An enclosed 750 W drill motor needs a cooling fan on its shaft. It turns at up to 27,900 rpm in either direction and must draw air forwards through the motor and throw it out sideways.

Measure forwards from the end of the armature's sleeve, against which the fan stops. The shaft there is 9.53 mm across and knurled. A wall with a 40 mm air hole ends 1.5 mm behind the stop. A bearing boss stands 10 mm ahead of it. A flat shelf passes 29 mm above the shaft's axis, and the outlet slots in the housing's sides run from 0.3 to 10.3 mm. The air is warm and carries masonry dust. We need 100,000 a year.

Since the motor reverses, the blades are straight and radial and work the same both ways. There are 19 of them, 1.6 mm thick, behind a 1.6 mm back plate on the bearing side. Air enters the open side through the wall's hole and leaves at the rim, in line with the outlet slots.

The diameter is 56 mm, which leaves 1 mm under the shelf. The fan is 8 mm long, so it clears the bearing boss by 2 mm. The rim runs at 82 m/s; density times speed squared is 1,360 x 82² = 9 MPa in a plain rim. The blades stand on one side of the back plate and bend it too. Each weighs 0.13 g and pulls 25 N, 3.9 mm from the plate's middle. Across a diameter that makes 19 x 25 / π x 3.9 = 590 Nmm on 41.5 x 1.6² / 6 = 17.7 mm³ of plate, or 33 MPa. The sum, about 42 MPa, is under half of the 100 MPa or so that moist PA6-GF30 bears at room temperature. It bears less when warm, so a hot fan should be spun above full speed before release.

Injection moulding forms it in one piece, parted at the foot of the blades, which taper by 1 degree. The 9.44 mm bore is 0.09 mm under the shaft and presses onto its knurl. The hub round it is 14.5 mm across.

CAD program (FreeCAD, mm):

```python
"""Fan. Z runs to the rear: the open end, which stops against the sleeve, is at z = 62, and the back plate's front is at z = 54."""

import math

import FreeCAD as App
import Part
from FreeCAD import Vector

TIGHT = 0.03
SHAFT_D = 9.5
FAN_D, FAN_X, FAN_BLADES, FAN_EYE, FAN_HUB_D, FAN_WALL = 56, (54, 62), 19, 36, 14.5, 1.6

origin = Vector(0, 0, FAN_X[0])
plate_top = Vector(0, 0, FAN_X[0] + FAN_WALL)
height = FAN_X[1] - FAN_X[0] - FAN_WALL
draft = height * math.tan(math.radians(1))

plate = Part.makeCylinder(FAN_D / 2, FAN_WALL, origin)
hub = Part.makeCone(FAN_HUB_D / 2, FAN_HUB_D / 2 - draft, height, plate_top)

# A wedge tapers along Y, so it is turned to stand on the plate
r = (FAN_D + FAN_EYE) / 4 - 0.25
x = (FAN_D - FAN_EYE) / 4
y = FAN_WALL / 2
blade = Part.makeWedge(
    r - x, 0, -y, -y + draft, r - x + draft,
    r + x, height, y, y - draft, r + x - draft,
)
blade.rotate(Vector(0, 0, 0), Vector(1, 0, 0), 90)
blade.translate(plate_top)
blades = [
    blade.rotated(Vector(0, 0, 0), Vector(0, 0, 1), i * 360 / FAN_BLADES)
    for i in range(FAN_BLADES)
]

bore = Part.makeCylinder(SHAFT_D / 2 - TIGHT, FAN_X[1] - FAN_X[0] + 2, origin - Vector(0, 0, 1))
fan = plate.multiFuse([hub] + blades).cut(bore).removeSplitter()

result = fan
Part.show(result)
```
